- Job: stiffens one half of a padded waist belt, so that a hip unit cannot rock up and down on it.
- Place: sewn in between the face cloth and 8 mm of foam. The pad is 70 high with round ends of 30 radius, and a binding covers its outer 6 mm.
- Datum: the pad's front end. The middle of the wearer's back is 334 along.
- Bar tacks 34 high and 2.5 wide pass through webbing, pad and this part at 12, 133 and 264.
- Load: 19 N edgewise, up at one end of the hip unit and down at the other, once a second.
- It must follow waists of 700 to 1,100 mm, and the belt should fold at the spine.
- Sweat and rain.
- 16,000 a year.

The part has to be stiff on edge and soft across its face, which is what a flat strip does. I take 1.5 mm polypropylene sheet: it bends round the waist, can be sewn through and ignores sweat. Die cutting gives the whole outline in one stroke, and the wearer does the bending.

It is 48 mm high. That leaves 7 mm above and below the second and third 34 mm tacks, and 5 mm to the binding along the pad's long edges. It starts 8 mm from the pad's end, so the first tack still catches it, and runs about 314 mm, past the third. It stops 12 mm short of the middle of the back, so the two halves leave a 24 mm gap where the belt folds. Corners of 13 mm radius don't dig into the foam, and the front two suit the pad's round end: they reach 23.8 mm from the centre of its 30 mm corner, and the binding begins at 24. At 8 mm radius they would reach 25.8 and lie 1.8 mm under it, where its seam runs. All four are the same: with both ends alike, the strip can't be sewn in the wrong way round. That still leaves about 3 mm above and below the first tack.

The model, in CadQuery:

```python
"""Belt stiffener for the wearer's left, drawn as worn: bent round the waist, under 1 mm of face cloth. It is cut flat.

The origin is the middle of the waist, at half the strip's height; z is up and the wearer faces -y.
The brief's datum, the pad's front end, is at x = 38 on the pad's face, 8 mm before the strip's front end.
Each of BELT_SIDES is (its normal's angle from the front, its distance from the middle, the radius of the corner after it).
"""

import math
import cadquery as cq

BELT_SIDES = [(0, 104, 25), (18, 111, 30), (42, 121, 58), (90, 121, 75), (132, 122, 25), (158, 117, 120), (180, 108, 0)]
KEEPER_SIDE = 1
PAD_GAP = 76
FACE_T = 1
STIFFENER_H, STIFFENER_T, STIFFENER_SHORT, STIFFENER_GAP, STIFFENER_R = 48, 1.5, 8, 24, 13  # it runs under all three tacks of its side; its corners clear the binding round the pad's end


def sin(degrees):
    return math.sin(math.radians(degrees))


def cos(degrees):
    return math.cos(math.radians(degrees))


def shifted(sides, lift):
    """Sides moved outward, all by one distance."""
    return [(angle, distance + lift, radius + lift) for angle, distance, radius in sides]


def bends(sides):
    """For each corner between neighbouring sides: where its arc starts, passes and ends."""
    arcs = []
    for (a, d, radius), (b, e, _) in zip(sides, sides[1:]):
        d, e = d - radius, e - radius
        x = (e * cos(a) - d * cos(b)) / sin(b - a)
        y = (e * sin(a) - d * sin(b)) / sin(b - a)
        arcs.append([(x + radius * sin(t), y - radius * cos(t)) for t in (a, (a + b) / 2, b)])
    return arcs


def on_side(side, along):
    """The place on a side, so far from the foot of its normal."""
    angle, distance, _ = side
    return (distance * sin(angle) + along * cos(angle), along * sin(angle) - distance * cos(angle))


PAD_START = (PAD_GAP / 2 - BELT_SIDES[KEEPER_SIDE][1] * sin(BELT_SIDES[KEEPER_SIDE][0])) / cos(BELT_SIDES[KEEPER_SIDE][0])

outer = shifted(BELT_SIDES[KEEPER_SIDE:], -FACE_T)
inner = shifted(outer, -STIFFENER_T)

# The band seen from above, run on to the middle of the back
profile = cq.Workplane("XY").moveTo(*on_side(outer[0], PAD_START + STIFFENER_SHORT))
for start, middle, end in bends(outer):
    profile = profile.lineTo(*start).threePointArc(middle, end)
profile = profile.lineTo(*on_side(outer[-1], 0)).lineTo(*on_side(inner[-1], 0))
for start, middle, end in reversed(bends(inner)):
    profile = profile.lineTo(*end).threePointArc(middle, start)
profile = profile.lineTo(*on_side(inner[0], PAD_START + STIFFENER_SHORT)).close()

# Height and rear end, whose rounded corners reach back into the last bend
trim = (
    cq.Workplane("XY", origin=(STIFFENER_GAP / 2, 0, 0))
    .box(150, 300, STIFFENER_H, centered=(False, True, True))
    .edges("|Y and <X")
    .fillet(STIFFENER_R)
)

# The front end's corners are rounded square to the first side
result = (
    profile.extrude(STIFFENER_H, both=True)
    .intersect(trim)
    .edges("not |Z")
    .filter(lambda e: e.Length() < 2 * STIFFENER_T and e.Center().y < 0)
    .fillet(STIFFENER_R)
)
```
